A strobe beacon with a flat round base of 96 mm stands on the moulded polyethylene foredeck of a rescue boat, and two cables pass from it into the dry hull. The seal between base and deck is what we need, 300 times a year. Three collars, 9 mm across, hold the gap at 2 mm; they stand on a 34 mm radius at 60°, 180° and 300°. Round each collar's foot a flange, 20 mm across, stands 0.4 mm above the seat. The deck has two 12 mm cable holes, one in the centre and one at 33 mm and 0°, and plugs up to 9.6 mm across are threaded through them with the seal in place. Waves break over it, and the seat is as moulded, not machined.

Closed-cell EPDM sponge follows a moulded seat at low pressure and takes up no water. I use it 3 mm thick, so the 2 mm gap squeezes it by a third. Over the collars' flanges 1.6 mm is left and the squeeze is 47%, still under the half that I allow such sponge.

One disc seals better than separate rings round the cables: it fills the whole face, and there is only one piece to lay. At 94 mm it stays 1 mm inside the base's rim, so it isn't seen or picked at. The two cable holes are 12 mm like those in the deck, and a 9.6 mm plug slips through. The three collar holes are 9.5 mm, which keeps sponge off the hard stops.

The narrowest seal is 8 mm, between the outer cable hole and the edge. A steel-rule die cuts outline and holes in one stroke, so their positions can't drift.

CAD program (OpenSCAD, mm):

```openscad
// Beacon gasket.

$fn = 192;

INSERT_COLLAR = 9;  // diameter of the deck's collars for M4 screws; they stop the squeeze
GASKET_T = 3;
GASKET_HOLE = INSERT_COLLAR + 0.5;
BEACON_SCREW_R = 34;
BEACON_LEAD = 12;
BEACON_GASKET_D = 94;
AERIAL_AT = [33, 0];

BEACON_SCREWS = [for (a = [60, 180, 300]) BEACON_SCREW_R * [cos(a), sin(a)]];

module window() {
    for (spot = [[0, 0], AERIAL_AT])
        translate(spot) circle(d = BEACON_LEAD);
}

module screws() {
    for (spot = BEACON_SCREWS)
        translate(spot) circle(d = GASKET_HOLE);
}

linear_extrude(height = GASKET_T)
    difference() {
        circle(d = BEACON_GASKET_D);
        window();
        screws();
    }
```
